This is the impeller of a submersible slurry pump for ponds: 80 m³/h against about 9 m of head, with up to 30% solids and stones of 28 mm.

Heights are from the plane of its lowest edge.
- A flat wear face lies 1 mm below, with a 130 mm eye.
- The shaft is 35 mm thick and turns clockwise from above at 1,450 rpm: 49 N m rated, 120 N m at stall. Its key is 10 × 8 × 32 with round ends, sunk 5 mm, with its middle at height 32.
- A 48 mm nut clamps from below at height 9, against a sleeve at height 51.
- A housing wall lies at height 57, and its boss of 46 mm radius comes down to 52. The shaft seal behind it must be spared sand and pressure.
- The volute's tongue is at 142 mm radius.
- 60 a year, plus spares.

Stones and wear both argue for an open face: nothing can lodge in a closed passage, and the 1 mm gap can be reset.

- **Diameter:** 220 mm gives 16.7 m/s at the rim, and I expect about 11 m at 90 m³/h. It leaves 32 mm to the tongue for a 28 mm stone.
- **Vanes:** three, 40 mm high and 12 mm thick at the root, swept back from the turn. They thin toward their tips, so the pattern draws.
- **Back:** six ribs, 6 mm high, on a 10 mm shroud. They start at 50 mm radius, outside the boss, and throw sand and pressure outward from the seal.
- **Hub:** from 9 to 51 mm, clamped between nut and sleeve. At stall the key bears 120 N m / 17.5 mm = 6.9 kN, about 104 MPa on 22 × 3 mm.

42CrMo4 is cast vanes down, annealed, turned and broached, then hardened to 55 HRC. Bore and hub faces are ground last.

The model, in CadQuery:

```python
"""Impeller."""

import math
import cadquery as cq

DRAFT = math.tan(math.radians(1))


def polar(r, angle):
    return (r * math.cos(math.radians(angle)), r * math.sin(math.radians(angle)))


IMPELLER_R = 110
VANE_H = 40
SHROUD_T = 10
VANES = 3
VANE_T = 12
BACK_VANES, BACK_VANE_FROM, BACK_VANE_T, BACK_VANE_TOP, BACK_VANE_SLOPE = 6, 50, 10, 56, 0.2
VANE_LINE = [(50, 0), (78, 55), (104, 95)]  # radius and angle: swept back from a clockwise turn
HUB_R, HUB_FROM, HUB_TO, SEAT_D = 30, 9, 51, 35
KEY_W = 10
KEYWAY_TO = SEAT_D / 2 + 3.3


def vane_sketch(line, t, z):
    """A curved blade with round ends."""
    start, middle, end = [polar(r, a) for r, a in line]
    return cq.Workplane("XY", origin=(0, 0, z)).moveTo(*start).threePointArc(middle, end).offset2D(t / 2).val()


def vanes(line, t, count, z_tip, z_root, blend=3):
    """Blades that hang from z_root, where they are t thick and blend into their disc, and thin toward their tips."""
    foot = [(t + 2 * blend * (1 - math.sin(a)), z_root - blend * (1 - math.cos(a))) for a in map(math.radians, (90, 60, 30))]
    sections = [(t - 3 * DRAFT * (z_root - z_tip), z_tip), *foot, (t + 2.4 * blend, z_root + 0.1)]
    blade = cq.Workplane(obj=cq.Solid.makeLoft([vane_sketch(line, *section) for section in sections], True))
    return [blade.rotate((0, 0, 0), (0, 0, 1), 360 / count * k) for k in range(count)]


SHROUD_TOP = VANE_H + SHROUD_T
IMPELLER_BACK = [(SEAT_D / 2, HUB_TO), (HUB_R, HUB_TO), (HUB_R, SHROUD_TOP), (IMPELLER_R, SHROUD_TOP), (IMPELLER_R, VANE_H)]
IMPELLER_HUB = [(HUB_R + 2, VANE_H), (HUB_R, HUB_FROM)]


def back_vanes(top=BACK_VANE_TOP, reach=IMPELLER_R, corner=2):
    """Straight ribs on the shroud's back, with sloping sides."""
    sections = []
    for z in (SHROUD_TOP - 1, top):
        lean = BACK_VANE_SLOPE * (z - SHROUD_TOP)
        near, half = BACK_VANE_FROM + lean, BACK_VANE_T / 2 - lean
        sections.append(
            cq.Workplane("XY", origin=(0, 0, z))
            .moveTo(near + corner, -half)
            .lineTo(reach + 2, -half)
            .lineTo(reach + 2, half)
            .lineTo(near + corner, half)
            .tangentArcPoint((near, half - corner), relative=False)
            .lineTo(near, corner - half)
            .tangentArcPoint((near + corner, -half), relative=False)
            .close()
            .val()
        )
    rib = cq.Workplane(obj=cq.Solid.makeLoft(sections, True))
    return [rib.rotate((0, 0, 0), (0, 0, 1), 360 / BACK_VANES * (k + 0.5)) for k in range(BACK_VANES)]


piece = (
    cq.Workplane("XZ")
    .polyline(IMPELLER_BACK + IMPELLER_HUB + [(SEAT_D / 2, HUB_FROM)])
    .close()
    .revolve(360, (0, 0), (0, 1))
    .edges("%CIRCLE")
    .filter(lambda e: abs(e.radius() - (HUB_R + 2)) < 0.01)
    .fillet(10)
)

envelope = cq.Workplane("XY").cylinder(3 * VANE_H, IMPELLER_R)
for vane in vanes(VANE_LINE, VANE_T, VANES, 0, VANE_H) + back_vanes():
    piece = piece.union(vane.intersect(envelope))

keyway = cq.Workplane("XY").box(KEYWAY_TO, KEY_W, 3 * HUB_TO, centered=(False, True, True))
result = piece.cut(keyway)
```
